Two filler rings join a thin sleeve to the body of a hydraulic chuck, one at each end; that makes 6,000 a year. Each lies in a groove round the sleeve: floor diameter 21.95, width 0.8, depth 0.75. The sleeve is 23.45 outside and slides into a 23.5 bore with the rings already in place, so they may not stand proud. To reach its groove, a ring has to pass over the sleeve's end.

The joints are 6 and 5 long and must fill completely. Each later holds oil at 1,100 bar, which pushes on it with 6.8 kN. Both steel pieces are H13. They are joined in vacuum and hardened from about 1,030 °C in the same furnace run, and the joint must not melt again at that temperature.

Copper melts at 1,083 °C, so it flows first and is solid again when the steel is quenched from 1,030 °C. It wets clean steel in vacuum without flux.

The ring is 0.6 wire. In a groove 0.75 deep it lies 0.15 below the sleeve's surface and cannot scrape on the bore. It holds about 20 mm³ of copper. The longer joint needs π × 23.5 × 0.025 × 6 = 11 mm³, which leaves a surplus for gap scatter and fillets.

Wire bent into a hoop wastes nothing and needs no tool of its own. The hoop covers 355 degrees, with an inside diameter of 21.95 to match the groove's floor. The opening of about 1 mm lets it spring over the 23.45 sleeve, and the molten copper runs round the whole joint.

The part in build123d (millimetres):

```python
"""Braze ring."""

from build123d import *

SEAT_D = 23.5
SLEEVE_D = SEAT_D - 0.05
BRAZE_WIRE = 0.6
BRAZE_ARC = 355
BRAZE_GROOVE_DEPTH = 0.75
BRAZE_GROOVE_D = SLEEVE_D - 2 * BRAZE_GROOVE_DEPTH

with BuildPart() as ring:
    with BuildSketch(Plane.XZ):
        with Locations(((BRAZE_GROOVE_D + BRAZE_WIRE) / 2, 0)):
            Circle(BRAZE_WIRE / 2)
    revolve(axis=Axis.Z, revolution_arc=BRAZE_ARC)

result = ring.part
```
